This wheel drives one rubber track of a pool robot and also passes power on to a brush. All distances run outward along the axle from the track's inner edge.

- Axle: fixed, 12 mm across, between a collar face at 7.7 mm and a washer at 32.3 mm.
- Input: an 18-tooth pinion, module 1.5, 20 degrees, 67.5 mm from the axle, lying between -0.3 and 7.7 mm. It gives 0.5 N m, 1.25 at peak.
- Output: a 20-tooth pinion of the same module, 32.25 mm from the axle, between -0.3 and 7 mm. It must turn the same way as the wheel.
- Track: 35 mm wide, inside radius 58.8 mm, 30 cogs to a turn in two rows. The cogs are 2.6 mm high from 11.5 to 19.4 mm and 3.5 mm high from 23.6 to 31.5 mm.
- A snap-on cover enters from outside. Its barbs reach radius 52.95 mm at 23.5 mm; its skirt rests at 29 mm.
- Runs in sandy pool water without grease.
- 100,000 a year.

The centre distances fix the teeth: 72 outside for the input and 63 inside for the output, since an inside gear keeps the direction. Both sit on one ring, 8 mm wide, with 3 mm of material between the two roots. The input puts 0.5 / 0.0135 = 37 N on a tooth, 93 N at peak.

Acetal suits gears and a plain bearing in water. The 12.2 mm bore is reamed, because it is the bearing, and the 24 mm hub leaves 0.6 mm of end play.

Outside, thirty teeth in two rows match the cogs, and a guide rib between the rows keeps the track from walking off. The wheel is dished from outside, with a 3.5 mm web, six ribs and six holes, so that no section is thick. The ribs stop at 29 mm and carry the cover's skirt. A bead in the dish, with its crest at radius 52.45 mm, gives the barbs 0.5 mm to hold. The parting runs along the guide rib, so the steel round the outer row of teeth also encloses the rim behind the bead, and the bead can't strip while it is there. The dish's core must first travel 12.5 mm with the wheel, until that row is out of its steel; only then is the wheel pushed off the core. The bead stands 0.66 mm proud of the dish's wall, so the rim must stretch by 0.66 / 52.45 = 1.3%, which acetal bears where the rim is free to spread. As drawn it isn't: the six ribs run past the bead and tie the rim to the hub, so the bead would be scraped beside them. The ribs must end at radius 51.5 mm, about 1.5 mm short of the dish's wall; they still reach under the skirt, whose inner edge is at radius 50 mm.

CAD program (FreeCAD, mm):

```python
"""Drive wheel. The idler wheel with a gear ring on its back."""

import math
import FreeCAD as App
import Part
from FreeCAD import Vector

UP = Vector(0, 0, 1)
belt_r = 58.8
cog_hs = (2.6, 3.5)  # inner and outer row; to jump the outer one the track must stretch 11 mm
wheel_teeth = 30
wheel_w = 34
gear_w = 8
web_t = 3.5
guide = (20, 23)
module = 1.5
ring_teeth = 72
inner_teeth = 63
backlash = 0.3
stub_d = 12
cover_bead = 24
root_r = 0.8  # at the roots of ribs and bosses; where two walls meet, the inside corner has half the wall


def slope(degrees):
    return math.tan(math.radians(degrees))


def polar(r, degrees, z=0):
    return Vector(r * math.cos(math.radians(degrees)), r * math.sin(math.radians(degrees)), z)


def turned(points):
    """A half section (r, z) revolved about z."""
    corners = [Vector(r, 0, z) for r, z in points]
    return Part.Face(Part.makePolygon(corners + corners[:1])).revolve(Vector(0, 0, 0), UP, 360)


def gear_outline(teeth, tip, root, thin):
    """Involute teeth of 20 degrees, the first on +x; tip and root in modules from the pitch circle."""
    r = module * teeth / 2
    base = r * math.cos(math.radians(20))

    def involute(radius):
        angle = math.acos(min(1.0, base / radius))
        return math.tan(angle) - angle

    def half(radius):
        return math.degrees((math.pi * module / 2 - thin) / (2 * r) + involute(r) - involute(radius))

    radii = max(base, r - (root - 0.3) * module), r, r + tip * module
    pitch, edges = 360 / teeth, []
    for a in (k * pitch for k in range(teeth)):
        rise = [polar(q, a - half(q)) for q in radii]
        fall = [polar(q, a + half(q)) for q in radii[::-1]]
        gap = fall[-1], polar(r - root * module, a + pitch / 2), polar(radii[0], a + pitch - half(radii[0]))
        edges += [
            Part.Arc(*rise).toShape(),
            Part.LineSegment(rise[-1], fall[0]).toShape(),
            Part.Arc(*fall).toShape(),
            Part.Arc(*gap).toShape(),
        ]
    return Part.Face(Part.Wire(edges))


dish_r, wheel_bore, wheel_hub = 53.2, stub_d + 0.2, (gear_w, 32)


def sprocket(cog_h, z, inset=0.0, rounded=False):
    """The cogs' outline at height z, moved inwards by the inset; rounded: with arcs at the roots."""
    root, tip, points = belt_r - cog_h - 0.3, belt_r - 0.1, []
    for a in (360 / wheel_teeth * k for k in range(wheel_teeth)):
        points += [polar(root, a - 2.4, z), polar(tip, a - 1.4, z), polar(tip, a + 1.4, z), polar(root, a + 2.4, z)]
    count = len(points)
    inward = []
    for k in range(count):
        along = points[(k + 1) % count] - points[k]
        inward.append(Vector(-along.y / along.Length, along.x / along.Length, 0))
    corners = []
    for k, p in enumerate(points):
        before, after = inward[k - 1], inward[k]
        both = before + after
        if rounded and before.cross(after).z < 0:
            corners.append([p + before * inset, p + both * (inset / both.Length), p + after * inset])
        else:
            corners.append([p + both * (inset / (1 + before.dot(after)))])
    edges = []
    for k, corner in enumerate(corners):
        if len(corner) == 3:
            edges.append(Part.Arc(*corner).toShape())
        edges.append(Part.LineSegment(corner[-1], corners[(k + 1) % count][0]).toShape())
    return Part.Wire(edges)


def at_rib_root(edge):
    """Whether the middle of an edge lies where the side of a rib meets the web, the hub or the rim."""
    at = edge.valueAt((edge.FirstParameter + edge.LastParameter) / 2)
    r = math.hypot(at.x, at.y)
    if r >= dish_r or not web_top - 0.1 < at.z < cover_bead:
        return False
    off = (math.degrees(math.atan2(at.y, at.x)) + 30) % 60 - 30
    return abs(r * math.sin(math.radians(off))) < 1.2


mid, web_top = sum(guide) / 2, gear_w + web_t

inner_row = Part.makeLoft(
    [sprocket(cog_hs[0], gear_w, (mid - gear_w) * slope(0.6)), sprocket(cog_hs[0], mid)], True, True)
# The outer row starts just inside the guide rim
start = mid + 0.2
outer_row = Part.makeLoft(
    [sprocket(cog_hs[1], z, (z - mid) * slope(0.6), rounded=True) for z in (start, wheel_w)], True, True)
rim = turned([(0, guide[0]), (belt_r - 0.6, guide[0]), (belt_r, mid), (belt_r - 0.6, guide[1]), (0, guide[1])])
wheel = rim.multiFuse([inner_row, outer_row]).removeSplitter()

# Dished from outside and ribbed, with a bead for the cover's fingers
dish = turned([(9.2, web_top), (dish_r - 0.3, web_top), (dish_r + 0.1, wheel_w), (0, wheel_w), (0, wheel_hub[1]), (8.9, wheel_hub[1])])
dish = dish.makeFillet(1.5, [e for e in dish.Edges if abs(e.BoundBox.ZMin - web_top) < 0.01 and e.BoundBox.ZLength < 0.01])
wheel = wheel.cut(dish).removeSplitter()

rib_z0, rib_z1 = web_top - 1, wheel_w - 5
rib_top = 1.1 - (rib_z1 - rib_z0) * slope(0.6)
section = [Vector(8.3, y, z) for y, z in ((-1.1, rib_z0), (1.1, rib_z0), (rib_top, rib_z1), (-rib_top, rib_z1))]
rib = Part.Face(Part.makePolygon(section + section[:1])).extrude(Vector(dish_r + 0.6 - 8.3, 0, 0))
wheel = wheel.multiFuse([rib.rotated(Vector(0, 0, 0), UP, 60 * k) for k in range(6)]).removeSplitter()
wheel = wheel.makeFillet(root_r, [e for e in wheel.Edges if at_rib_root(e)])

bead = turned([(dish_r + 0.45, cover_bead - 1.2), (dish_r + 0.45, cover_bead + 3.7), (dish_r - 0.75, cover_bead)])
wheel = wheel.fuse(bead).removeSplitter()

for k in range(6):
    wheel = wheel.cut(Part.makeCone(9, 9 + web_t * slope(1), web_t, polar(32, 30 + 60 * k, gear_w)))
wheel = wheel.cut(Part.makeCylinder(wheel_bore / 2, wheel_w))

ring = gear_outline(ring_teeth, 1, 1.25, backlash / 2).extrude(UP * gear_w)
ring = ring.cut(gear_outline(inner_teeth, 1.25, 0.9, -backlash / 2).extrude(UP * gear_w))

result = wheel.fuse(ring).removeSplitter()
Part.show(result)
```
